The right front wheel of a 35 kg robot hangs from an upright swivel stem by a leg on its inboard side only. Datum: the stem's lower face on the swivel axis, with the wheel straight ahead.

- Stem: flat foot of 28 mm diameter with an M8 thread in its centre.
- Stub axle: 20 mm behind the swivel axis and 77 mm below the datum. Its 17 mm collar seats 22 mm inboard of the swivel axis and has an M6 thread.
- Tyre: 118 mm diameter, 37 mm wide, in line with the swivel axis.
- The floor's underside is 16 mm below the datum. Above it the leg turns in a well of 52 mm radius, cut flat 40 mm from the axis toward the nose.
- Loads: 660 N upward at the tyre, and 154 N sideways at the ground when it scrubs.
- Wet, gritty surroundings, with stones thrown up.
- 200 a year.

One leg has to carry the wheel's offset as bending. The upward load acts about 26.5 mm from the leg's middle: 660 × 26.5 = 17.5 N m. The side load adds 154 × 0.128 = 19.7 N m near the fold. A section of 32 × 8 mm (341 mm³) takes the sum at 109 MPa; S355MC yields at 355, which leaves room for potholes.

The leg is cut by laser from 8 mm plate and folded once, with an inside radius equal to the thickness. The plate must be the cold-forming grade S355MC, which takes this radius without cracking; plain S355 needs about twice as much. A weld at the corner would sit just where the bending is greatest.

The crown is 8 mm thick and leaves 10 mm above the tyre. Below the fold the leg runs back to a round end of 17 mm radius about the stub axle. The 8.2 and 6.2 mm holes are drilled in a jig after folding, so the fold's error does not shift the wheel against the swivel axis.

CAD program (FreeCAD, mm):

```python
"""Caster leg right. The origin lies on the swivel axis at the crown's underside, 8 mm below the stem's face; +x points to the rear, -y inboard."""

import math

import FreeCAD as App
import Part
from FreeCAD import Vector

COLLAR_W = 2
TRAIL = 20
FRONT_TYRE_D = 118
FRONT_HUB_W = 40
CASTER_LEG_T, CASTER_LEG_W, CASTER_LEG_R, CROWN_Z, LEG_HOLES = 8, 32, 17, 128, (8.2, 6.2)
PIN_AT = Vector(TRAIL, FRONT_HUB_W / 2 + COLLAR_W, FRONT_TYRE_D / 2 - CROWN_Z)


def drill(d, depth, at, direction):
    """A hole from the given place along the direction."""
    return Part.makeCylinder(d / 2, depth, at, direction)


def folded(points, t, r=None):
    """The section of a sheet whose middle runs through the three points, bent square with an inside radius r."""
    r = r or t
    start, corner, end = points
    u = (corner - start).normalize()
    v = (end - corner).normalize()
    centre = corner + (v - u) * (r + t / 2)

    def bend(radius):
        return [centre - v * radius, centre + (u - v) * (radius / math.sqrt(2)), centre + u * radius]

    outer, inner = bend(r + t), bend(r)
    a, b = start - v * (t / 2), start + v * (t / 2)
    c, d = end + u * (t / 2), end - u * (t / 2)
    return Part.Face(Part.Wire([
        Part.LineSegment(a, outer[0]).toShape(),
        Part.Arc(*outer).toShape(),
        Part.LineSegment(outer[2], c).toShape(),
        Part.LineSegment(c, d).toShape(),
        Part.LineSegment(d, inner[2]).toShape(),
        Part.Arc(*reversed(inner)).toShape(),
        Part.LineSegment(inner[0], b).toShape(),
        Part.LineSegment(b, a).toShape(),
    ]))


def make_caster_leg_left():
    t, half, (_, y, drop) = CASTER_LEG_T, CASTER_LEG_W / 2, PIN_AT
    knee = -4 * t
    points = [Vector(-half, 0, t / 2), Vector(-half, y + t / 2, t / 2), Vector(-half, y + t / 2, knee)]
    sheet = folded(points, t).extrude(Vector(2 * half, 0, 0))
    crown = Part.makeCylinder(half, t)

    # the leg tapers along tangents from the knee to the boss around the pin
    corners = [Vector(s * half, y, knee) for s in (-1, 1)]
    ends = []
    for s in (-1, 1):
        dx, dz = s * half - TRAIL, knee - drop
        angle = math.atan2(dz, dx) - s * math.acos(CASTER_LEG_R / math.hypot(dx, dz))
        ends.append(Vector(TRAIL + CASTER_LEG_R * math.cos(angle), y, drop + CASTER_LEG_R * math.sin(angle)))
    profile = Part.Wire([
        Part.LineSegment(corners[0], ends[0]).toShape(),
        Part.Arc(ends[0], Vector(TRAIL, y, drop - CASTER_LEG_R), ends[1]).toShape(),
        Part.LineSegment(ends[1], corners[1]).toShape(),
        Part.LineSegment(corners[1], corners[0]).toShape(),
    ])
    blade = Part.Face(profile).extrude(Vector(0, t, 0))

    leg = sheet.fuse(crown).fuse(blade).removeSplitter()
    leg = leg.cut(drill(LEG_HOLES[0], t, Vector(0, 0, t), Vector(0, 0, -1)))
    leg = leg.cut(drill(LEG_HOLES[1], t, PIN_AT, Vector(0, 1, 0)))
    return leg


leg = make_caster_leg_left().mirror(Vector(0, 0, 0), Vector(0, 1, 0))

result = leg
Part.show(result)
```
